- Joins the foot tube of an audio stand to a threaded steel insert, so that turning the tube by hand clamps the column.
- Datum: the face against the lowest glass shelf; distances run down.
- Shelf: 5 mm thick with a 12 mm hole, half of its depth available. Keep pressure away from the hole's edge.
- Tube: 38 mm outside, bore 36.4 ±0.3 mm, from 5 to 84 mm. Another cap fills its last 18 mm.
- Insert: flange 30 x 3 mm, then a hexagon 14 mm across flats and 6 mm long, then a 13 mm round tail; 30 mm long in all. Its M8 thread starts 19 mm from the flange face.
- Rod: 8 mm, threaded from 14.5 to 44.5 mm. The insert needs 5 mm of spare thread above it.
- Loads: 3 N m of hand torque, 600 N clamping, 243 N of weight, and 25 N sideways at the floor, 97 mm down.
- 80,000 a year.

The insert must neither turn nor move along the axis, so tough PA6 is moulded round it. The flange lies between two 2.5 mm layers, and a 20 mm boss encloses the hexagon. Most of the tail stays bare. This puts the thread 21.5 mm down, with 7 mm spare above it.

Clamping passes through the upper layer to the glass. A shallow relief, 22 mm across, moves the pressure outward: 600 N on the ring from 22 to 30 mm is 1.8 MPa. A collar 11.4 mm across and 2 mm high centres the plug in the glass, and an 8.5 mm hole lets the rod in.

The spigot is 38 mm long, because the side load at the floor rocks the tube on it. Seven ring ribs of 36.9 mm span 30 mm, from 10 to 40 mm down, so the most loaded one takes about 25 x 87 / 30 = 73 N. The same ribs carry the hand's torque by their grip. A 5 mm rim seats the tube.

The part in CadQuery (millimetres):

```python
"""Foot plug. The tube turns the plug by its press fit, the boss turns the hexagon, and the buried flange is held both ways.

Drawn upside down: z = 0 is the face against the glass, and z grows towards the floor.
"""

from math import cos, radians, tan
import cadquery as cq

TUBE_D = 38
TUBE_WALL = 0.8  # cold-sized welded tube
TUBE_BORE = TUBE_D - 2 * TUBE_WALL
RIM_H = 5
WALL = 2.5
DRAFT = 1  # degrees
SPIGOT_D = 35.6  # between the ribs; clears the smallest bore and its weld bead
SPIGOT_BORE = 31.5  # here the diameter of the floor, which runs into the spigot's wall
RIB_PITCH = 5  # ring ribs with a sawtooth section
RIB_GRIP = 0.5  # interference on the diameter; the ribs crush to suit a bore of +-0.3
RIB_LEAD = 1  # length of the flank that leads in
RIB_BACK = 0.1  # length of the flank that holds
ROOT_R = 0.7  # inside corners
COLLAR_D = 11.4
COLLAR_H = 2
COLLAR_LEAD = 0.5
CAP_HOLE = 8.5  # lets the rod in
INSERT_L = 30
INSERT_D = 13
INSERT_FLANGE_D = 30
INSERT_FLANGE_T = 3
INSERT_AF = 14
INSERT_HEX = 6  # length
PLUG_SPIGOT_L = 38  # long enough to bear a side load on the sole
PLUG_BORE = 29.5  # at its narrow end
PLUG_FLOOR = WALL + INSERT_FLANGE_T + WALL
BOSS_D = 20
BOSS_H = PLUG_FLOOR + INSERT_HEX
RELIEF_D = 22  # the plug bears outside this, away from the hole in the glass
RELIEF_H = 0.3


def taper(height):
    """What the draft takes off a radius over this height."""
    return height * tan(radians(DRAFT))


def ribbed_ring(length, bore):
    """A rim on z = 0, and a spigot whose crush ribs grip the tube's bore."""
    top = RIM_H + length
    root, crest = SPIGOT_D / 2, (TUBE_BORE + RIB_GRIP) / 2
    profile = [(bore / 2, 0), (TUBE_D / 2 - taper(RIM_H), 0), (TUBE_D / 2, RIM_H), (root, RIM_H)]
    for z in range(RIM_H + RIB_PITCH, top, RIB_PITCH):
        profile += [(root, z - RIB_BACK), (crest, z), (root, z + RIB_LEAD)]
    profile += [(root, top), (bore / 2 + taper(top), top)]
    return cq.Workplane("XZ").polyline(profile).close().revolve(360, (0, 0), (0, 1))


def collar():
    """It reaches from inside the plug's floor past z = 0, into the hole in the glass."""
    return (
        cq.Workplane("XY", origin=(0, 0, -COLLAR_H))
        .circle(COLLAR_D / 2)
        .extrude(COLLAR_H + WALL)
        .edges("<Z")
        .chamfer(COLLAR_LEAD)
    )


def make_foot_insert():
    """The insert's outside."""
    flange = cq.Workplane("XY").circle(INSERT_FLANGE_D / 2).extrude(INSERT_FLANGE_T)
    hexagon = (
        cq.Workplane("XY", origin=(0, 0, INSERT_FLANGE_T))
        .polygon(6, INSERT_AF / cos(radians(30)))
        .extrude(INSERT_HEX)
    )
    shank = cq.Workplane("XY").circle(INSERT_D / 2).extrude(INSERT_L)
    return flange.union(hexagon).union(shank)


def plug_body():
    """The foot plug's outside, with no room yet for the insert and the rod."""
    return (
        ribbed_ring(PLUG_SPIGOT_L, PLUG_BORE)
        .union(cq.Workplane("XY").circle(SPIGOT_BORE / 2).extrude(PLUG_FLOOR))
        .union(cq.Solid.makeCone(BOSS_D / 2 + taper(BOSS_H), BOSS_D / 2, BOSS_H))
        .edges()
        .filter(lambda e: abs(e.Center().z - PLUG_FLOOR) < 1e-3)
        .fillet(ROOT_R)
        .cut(cq.Solid.makeCone(RELIEF_D / 2, RELIEF_D / 2 - RELIEF_H, RELIEF_H))
        .union(collar())
    )


result = (
    plug_body()
    .cut(cq.Workplane("XY", origin=(0, 0, -COLLAR_H)).circle(CAP_HOLE / 2).extrude(COLLAR_H + BOSS_H))
    .cut(make_foot_insert().translate((0, 0, WALL)))
)
```
